To keep air at 0.3 MPa in a pump's cylinder, a ring must seal on a ground shaft of 19.9 mm that slides 21 mm twice a second, dry and without oil. It works in a round room 28 mm across and 4 mm long about the shaft, inside a rubber O-ring of 23 mm bore and 3 mm cord that is fitted first and presses it inward. Assemblers push the ring into the O-ring by hand and should not have to check which way round it goes; 2,000 are needed a year.

Rubber sliding dry on the shaft would wear and stick, so a PTFE ring takes the sliding and the O-ring only supplies the pressure. Bore, seat and lead-ins are turned in one chucking.

The bore equals the shaft, 19.9 mm, with no play. The outside is 23 mm, which leaves 2.5 mm for the 3 mm cord and so squeezes it by 0.5 mm. At 1.55 mm thick, the PTFE can follow the shaft. The width of 3.8 mm leaves 0.2 mm end play.

The O-ring measures 29 mm over its cord, so the 28 mm room closes its hole to about 22 mm, and a square-edged 23 mm ring would catch on it. Lead-ins of 1.2 mm at 20°, with edges of R 0.3, start at about 21.7 mm and slip inside. Both ends have them, so the ring fits either way round.

The part in OpenSCAD (millimetres):

```openscad
// Seal ring. It has no play: its O-ring presses it on the shaft. It goes into the O-ring with either end.

$fn = 96;

PLAY = 0.2;
RUN = 0.1;
SHAFT_D = 20;
SEAL_W = 4;
SEAL_D = 23;
// lead-in for the O-ring at each end of the seal ring, ISO 3601-2
SEAL_LEAD = 1.2;
SEAL_LEAD_ANGLE = 20;
SEAL_EDGE_R = 0.3;

width = SEAL_W - PLAY;
inner = (SHAFT_D - RUN) / 2;
outer = SEAL_D / 2;
tip = outer - SEAL_LEAD * tan(SEAL_LEAD_ANGLE);
eps = 0.01;

module section() {
    difference() {
        // only the outer corners are round: the bore cuts away the others
        offset(r = SEAL_EDGE_R) offset(delta = -SEAL_EDGE_R)
            polygon([
                [0, 0], [tip, 0], [outer, SEAL_LEAD],
                [outer, width - SEAL_LEAD], [tip, width], [0, width]
            ]);
        translate([-eps, -eps])
            square([inner + eps, width + 2 * eps]);
    }
}

module ring() {
    rotate_extrude() section();
}

ring();
```
